The head carries an oil mist filter on a vacuum pump and leads the gas in and out. Sizes in mm from the bowl's axis in the joint face, z up.
- Pump: flat face 20 across at x 64, y −20, z 6; pump side at x 44.
- Hollow bolt there: 13.16 shank, 18.8 collar seated at z 27.5, gas holes at z 13.5 and 19, clamping with 3.8 kN. O-rings: 13 x 1.5 at the collar, 14.5 x 1.5 at the pump.
- Bowl below: 70 bore, four M5 screws on a 65 square, O-ring 70 x 2.5.
- Element seat: 60 disc at z 0, 29.8 spigot 3.7 high, O-ring 30 x 2, M6 stud reaching z 13. Dirty gas goes down through the spigot; clean gas returns outside the disc.
- Nozzle: upright G1/4 at x 0, y −25, thread 15 long, collar 19, O-ring 13 x 1.5.
- 6 m³/h, 0.8 bar, 80 °C, oil; 5,000 a year at low cost.

Two gas paths must cross inside one block without meeting. At 5,000 a year, die casting A380 forms them more cheaply than milling from solid.

The die leaves an inlet chamber round a central post and a ring chamber, 39 to 69 mm, for clean gas. Both open downward, so they need no slides. The roof is 3.5 mm thick.

The duct along the arm does need a slide. Its core is 11.5 mm at the mouth and 62 mm long, with 1.5° of draft. An 8 mm drill then breaks through to the inlet chamber, and the mouth is reamed to 12 mm for a cup plug. The duct cuts into the side of a 16 mm ring chamber round the bolt.

A bridge across the clean chamber gives the nozzle its thread, and gas passes beneath it.

The foot is 19.4 mm across, to enter a 20 mm face. It holds the arm 5.5 mm above the pump, and the boss round the duct 3 mm above it. Joint face, grooves and foot are machined, because they seal.

The model, in CadQuery:

```python
"""Head."""

from math import cos, radians, sin, sqrt, tan

import cadquery as cq

PIPE_D = 13.16
PIPE_DRILL = 11.8
PORT_RECESS_D = 16.8
THIN_GLAND, THICK_GLAND, BOWL_GLAND = 1.15, 1.55, 1.8  # depths for cords of 1.5, 2 and 2.5
M5 = 5
M5_DRILL = 4.2
M6 = 6
M6_DRILL = 5
SQUARE, CORNER, SIDE_DRAFT, EDGE_R = 80, 5, 1, 1
SIDE_H, BLOCK_H, ARM_H = 22, 27, 28.5
RAMP_FROM, RAMP_TO = 29.5, 31.5
ARM_END, ARM_W, ARM_UNDER = 79.5, 40, 11.5
SCALLOP_X, SCALLOP_W, SCALLOP_H, SCALLOP_DEEP, SCALLOP_R = 22.5, 24, 9, 3.5, 8
BOLT_AT, NOZZLE_AT = (64, -20), (0, -25)
SPOT_D, SPOT_Z = 24, 27.5
NOZZLE_SPOT_D, NOZZLE_Z = 20, BLOCK_H - 0.4  # machined seat under the nozzle's collar
FOOT_D, FOOT_Z = 19.4, 6  # with its draft and coat, it enters the spot face of an ISO 1179-1 G1/4 port, 20 across at least
SCREW_PITCH = 65  # plain screws, tightened to 0.5 N m, at which their disc springs lie flat
CORE_DRAFT, CORE_R, ROOT_R, STOCK = 1.5, 1.5, 0.6, 0.5
ROOF_Z, HEAD_WALL = 23.5, 4
POST_D, INLET_D, SOCKET_H = 12, 30, 4
LEAD_STOCK, LEAD_H = 0.1, 18.5  # leads of the tapped holes, which also core out their bosses
OUTLET_IN, OUTLET_OUT = 39, 69  # ring chamber for clean gas
BRIDGE_W, BRIDGE_Z, BRIDGE_TAPER = 17.5, 12, 25
POCKET_IN, POCKET_OUT, POCKET_H, POCKET_RIB, SCREW_BOSS_D = 79.6, 76, 22, 4, 9
DUCT_Y, DUCT_Z, DUCT_D, DUCT_L = -9.5, 18, 8, 73  # drilled through from the arm's end
DUCT_MOUTH, DUCT_LEAD_L, DUCT_RIB, DUCT_BOSS_D = 11.5, 62, 15.5, 18  # its blind cored lead, and the metal round it
BOLT_HOLE, CHAMBER_D, CHAMBER_H, FOOT_RECESS_D = 13.5, 16, 12, 17.1
GROOVE_IN, GROOVE_OUT, SEAT_RECESS_D = 71, 77.6, 35.2
TAP_DEEP, DRILL_DEEP, PORT_TAP_Z, PORT_DRILL_Z = 11.5, 14.5, 9, 6.5
PLUG_D = 12
PLUG_REAM_L = 6.5
PLUG_DRILL_L = 7.5
SCREWS = [(x * SCREW_PITCH / 2, y * SCREW_PITCH / 2) for x, y in ((-1, -1), (1, -1), (1, 1), (-1, 1))]
TAPPED = [*[((x, y, 0), M5, M5_DRILL) for x, y in SCREWS], ((0, 0, SOCKET_H), M6, M6_DRILL)]
DUCT_FACE = cq.Workplane("YZ", origin=(ARM_END, DUCT_Y, DUCT_Z))


def lean(height, angle=CORE_DRAFT):
    return height * tan(radians(angle))


def cylinder(at, diameter, height):
    """Stands on a point, or hangs from it if the height is negative"""
    return cq.Workplane(origin=at).circle(diameter / 2).extrude(height)


def corner_pockets(inner, rib, radius, land):
    """Eight pockets between the seal ring and the screw bosses; one ends a land short of the scallop"""
    base = cq.Workplane(origin=(0, 0, -STOCK))
    plan = (
        base.rect(POCKET_OUT, SCREW_PITCH - 6).extrude(1)
        .union(base.rect(SCREW_PITCH - 6, POCKET_OUT).extrude(1))
        .cut(base.circle(inner / 2).extrude(1))
        .cut(base.pushPoints(SCREWS).circle(SCREW_BOSS_D / 2).extrude(1))
    )
    for turn in (45, -45):
        plan = plan.cut(base.rect(2 * SQUARE, rib).extrude(1).rotate((0, 0, 0), (0, 0, 1), turn))
    plan = plan.cut(base.pushPoints([(SQUARE / 2, SCALLOP_DEEP + land - SQUARE)]).rect(SQUARE, SQUARE).extrude(1))
    return (
        plan.faces("<Z").wires().toPending()
        .offset2D(-radius, "intersection")
        .offset2D(radius)
        .extrude(POCKET_H, combine=False, taper=CORE_DRAFT)
        .faces(">Z").edges().fillet(ROOT_R)
    )


def ring_chamber(inner, outer):
    """A room that the die leaves in the head's underside"""
    slope = lean(ROOF_Z + STOCK)
    return (
        cq.Workplane("XZ")
        .polyline([(inner / 2, -STOCK), (outer / 2, -STOCK), (outer / 2 - slope, ROOF_Z), (inner / 2 + slope, ROOF_Z)])
        .close()
        .revolve(360, (0, 0, 0), (0, 1, 0))
        .faces(">Z").edges().fillet(CORE_R)
    )


def outlet_chamber():
    """Crossed by the bridge under the nozzle and the rib round the duct"""
    chamber = ring_chamber(OUTLET_IN, OUTLET_OUT)
    # The bridge, drawn at its wide top and tapering down to its crown
    height = BLOCK_H - BRIDGE_Z
    side = BRIDGE_W / 2 + lean(height)
    back = BRIDGE_W + lean(height)
    turn = radians(BRIDGE_TAPER)
    x, y = side * cos(turn), side * sin(turn)
    bridge = (
        cq.Workplane(cq.Plane(origin=(*NOZZLE_AT, BLOCK_H), xDir=(1, 0, 0), normal=(0, 0, -1)))
        .moveTo(-side, -back)
        .lineTo(side, -back)
        .lineTo(side, 0)
        .tangentArcPoint((x, y), relative=False)
        .lineTo(0, side / sin(turn))
        .lineTo(-x, y)
        .tangentArcPoint((-side, 0), relative=False)
        .close()
        .extrude(height, taper=CORE_DRAFT)
        .faces("<Z").edges().fillet(CORE_R)
    )
    # The rib, a drafted section with rounded shoulders
    crown = (DUCT_RIB - 1) / 2
    root = crown + lean(DUCT_RIB)
    rib = (
        cq.Workplane("YZ", origin=(0, DUCT_Y, DUCT_Z - DUCT_RIB / 2))
        .polyline([(-crown, 0), (crown, 0), (root, DUCT_RIB), (-root, DUCT_RIB)])
        .close()
        .extrude(SQUARE / 2)
        .edges("|X and <Z").fillet(DUCT_RIB / 2 - 1)
    )
    crossings = bridge.union(rib)
    skins = [chamber.shells().val(), crossings.shells().val()]

    def at_root(edge):
        """Whether an edge lies where the crossings meet the chamber's walls and roof"""
        middle = cq.Vertex.makeVertex(*edge.positionAt(0.5).toTuple())
        return all(skin.distance(middle) < 0.01 for skin in skins)

    return chamber.cut(crossings).edges().filter(at_root).fillet(ROOT_R)


def duct_boss():
    """Runs under the arm, and rises through its end bevel to wall the plug in"""
    return (
        cq.Workplane("YZ", origin=(SQUARE / 2, DUCT_Y, DUCT_Z))
        .circle(DUCT_BOSS_D / 2)
        .extrude(2 * ARM_END - SQUARE)
    )


def duct_lead():
    return cq.Solid.makeCone(
        DUCT_MOUTH / 2,
        DUCT_MOUTH / 2 - lean(DUCT_LEAD_L),
        DUCT_LEAD_L,
        cq.Vector(ARM_END, DUCT_Y, DUCT_Z),
        cq.Vector(-1, 0, 0),
    )


def head_plan(z):
    """Corners of the block and arm at a height, between their drafted sides"""
    inset = lean(z, SIDE_DRAFT)
    half, back, end = SQUARE / 2 - inset, ARM_W - SQUARE / 2 - inset, ARM_END - inset
    cut = half - CORNER + (2 - sqrt(2)) * inset
    corners = [
        (-cut, -half), (end, -half), (end, back), (half, back), (half, cut),
        (cut, half), (-cut, half), (-half, cut), (-half, -cut),
    ]
    return [cq.Vector(x, y, z) for x, y in corners]


def head_outline():
    """Block and arm, bevelled all round."""
    half = SQUARE / 2
    low, high = head_plan(0), head_plan(ARM_H)
    sides = [(low[i - 1], low[i], high[i], high[i - 1]) for i in range(len(low))]
    faces = [cq.Face.makeFromWires(cq.Wire.makePolygon(corners, close=True)) for corners in (low, high, *sides)]
    drafted = cq.Workplane(obj=cq.Solid.makeSolid(cq.Shell.makeShell(faces)))
    boss = duct_boss().intersect(drafted)
    # The block's top lies a step below the arm's
    step = (
        cq.Workplane("XZ", origin=(0, half, 0))
        .polyline([(-half, BLOCK_H), (RAMP_FROM, BLOCK_H), (RAMP_TO, ARM_H), (-half, ARM_H)])
        .close()
        .extrude(SQUARE)
    )
    return (
        drafted.faces(">Z").edges().chamfer(ARM_H - SIDE_H)
        .cut(step)
        .edges().filter(lambda e: e.Center().z > 1).fillet(EDGE_R)
        .union(boss)
    )


def head_casting():
    """The head as cast, with stock on its post and foot."""
    half = SQUARE / 2
    # Room under the arm, less the boss round the duct
    room = (
        cq.Workplane("XZ", origin=(0, SQUARE, 0))
        .polyline([(half, -STOCK), (ARM_END + 1, -STOCK), (ARM_END + 1, ARM_UNDER), (half + lean(ARM_UNDER), ARM_UNDER)])
        .close()
        .extrude(2 * SQUARE)
        .faces(">Z").edges("<X").fillet(EDGE_R)
        .cut(duct_boss())
    )
    # Scallop in the front
    scallop = (
        cq.Workplane(origin=(SCALLOP_X, SCALLOP_DEEP - half - SCALLOP_W / 2, -STOCK))
        .placeSketch(cq.Sketch().rect(SCALLOP_W, SCALLOP_W).vertices().fillet(SCALLOP_R))
        .extrude(SCALLOP_H + STOCK, taper=CORE_DRAFT)
    )
    # Pocket in the arm
    length, width = ARM_END - HEAD_WALL - half - 2, half - HEAD_WALL + DUCT_Y - DUCT_RIB / 2
    pocket_plan = (
        cq.Sketch()
        .push([(half + 2 + length / 2, HEAD_WALL - half + width / 2)])
        .rect(length, width)
        .reset()
        .push([BOLT_AT])
        .circle(CHAMBER_D / 2 + HEAD_WALL, mode="s")
        .reset()
        .vertices()
        .fillet(CORE_R)
    )
    pocket = (
        cq.Workplane(origin=(0, 0, ARM_UNDER))
        .placeSketch(pocket_plan)
        .extrude(ROOF_Z - ARM_UNDER, taper=CORE_DRAFT)
        .faces(">Z").edges().fillet(EDGE_R)
    )
    # Foot that stands on the pump
    foot = cq.Solid.makeCone(
        FOOT_D / 2, FOOT_D / 2 + lean(ARM_UNDER), ARM_UNDER, cq.Vector(*BOLT_AT, FOOT_Z - STOCK), cq.Vector(0, 0, 1)
    )
    foot_root = FOOT_D / 2 + lean(ARM_UNDER - FOOT_Z + STOCK)
    head = (
        head_outline()
        .cut(room)
        .cut(scallop)
        .cut(pocket)
        .union(foot)
        .edges()
        .filter(
            lambda e: e.geomType() == "CIRCLE"
            and abs(e.Center().z - ARM_UNDER) < 0.01
            and abs(e.radius() - foot_root) < 0.01
        )
        .fillet(ROOT_R)
    )
    # Inlet chamber round the post
    head = (
        head.cut(ring_chamber(POST_D, INLET_D - 2 * STOCK))
        .cut(outlet_chamber())
        .cut(cylinder((0, 0, SOCKET_H - STOCK), 2 * POST_D, -SOCKET_H))
    )
    # Corner pockets
    head = head.cut(corner_pockets(POCKET_IN, POCKET_RIB, 1.3, CORE_R))
    for (x, y, z), _, drill in TAPPED:
        radius = drill / 2 - LEAD_STOCK
        head = head.cut(
            cq.Solid.makeCone(radius, radius - lean(LEAD_H), LEAD_H, cq.Vector(x, y, z - STOCK), cq.Vector(0, 0, 1))
        )
    return head.cut(duct_lead())


head = head_casting()
# Groove for the bowl's O-ring
head = head.cut(cq.Workplane().circle(GROOVE_OUT / 2).circle(GROOVE_IN / 2).extrude(BOWL_GLAND))
# Socket for the element seat
head = head.cut(cylinder((0, 0, 0), INLET_D, SOCKET_H)).cut(cylinder((0, 0, 0), SEAT_RECESS_D, THICK_GLAND))
# Tapped holes for the bowl screws and the pillar
for at, d, drill in TAPPED:
    head = head.cut(cylinder(at, d, TAP_DEEP)).cut(cylinder(at, drill, DRILL_DEEP))
# Foot face, O-ring recess and ring chamber round the bolt
head = (
    head.cut(cylinder((*BOLT_AT, FOOT_Z), SPOT_D, -FOOT_Z))
    .cut(cylinder((*BOLT_AT, FOOT_Z), FOOT_RECESS_D, THIN_GLAND))
    .cut(cylinder((*BOLT_AT, ROOF_Z), CHAMBER_D, -CHAMBER_H))
)
# Spot face for the bolt's collar
head = (
    head.cut(cylinder((*BOLT_AT, SPOT_Z), SPOT_D, ARM_H))
    .cut(cylinder((*BOLT_AT, SPOT_Z), PORT_RECESS_D, -THIN_GLAND))
    .cut(cylinder((*BOLT_AT, SPOT_Z), BOLT_HOLE, FOOT_Z - SPOT_Z))
)
# Outlet port, G1/4
head = (
    head.cut(cylinder((*NOZZLE_AT, NOZZLE_Z), NOZZLE_SPOT_D, ARM_H))
    .cut(cylinder((*NOZZLE_AT, NOZZLE_Z), PORT_RECESS_D, -THIN_GLAND))
    .cut(cylinder((*NOZZLE_AT, NOZZLE_Z), PIPE_D, PORT_TAP_Z - NOZZLE_Z))
    .cut(cylinder((*NOZZLE_AT, NOZZLE_Z), PIPE_DRILL, PORT_DRILL_Z - NOZZLE_Z))
)
# Duct along the arm, past the bolt's ring chamber into the inlet chamber, and the reamed seat of its plug
drill_tip = cq.Solid.makeCone(
    DUCT_D / 2, 0, lean(DUCT_D / 2, 20), cq.Vector(ARM_END - DUCT_L, DUCT_Y, DUCT_Z), cq.Vector(-1, 0, 0)
)
head = (
    head.cut(DUCT_FACE.circle(DUCT_D / 2).extrude(-DUCT_L))
    .cut(DUCT_FACE.circle(PLUG_D / 2).extrude(-PLUG_REAM_L))
    .cut(DUCT_FACE.circle(PIPE_DRILL / 2).extrude(-PLUG_DRILL_L))
    .cut(drill_tip)
)

result = head
```
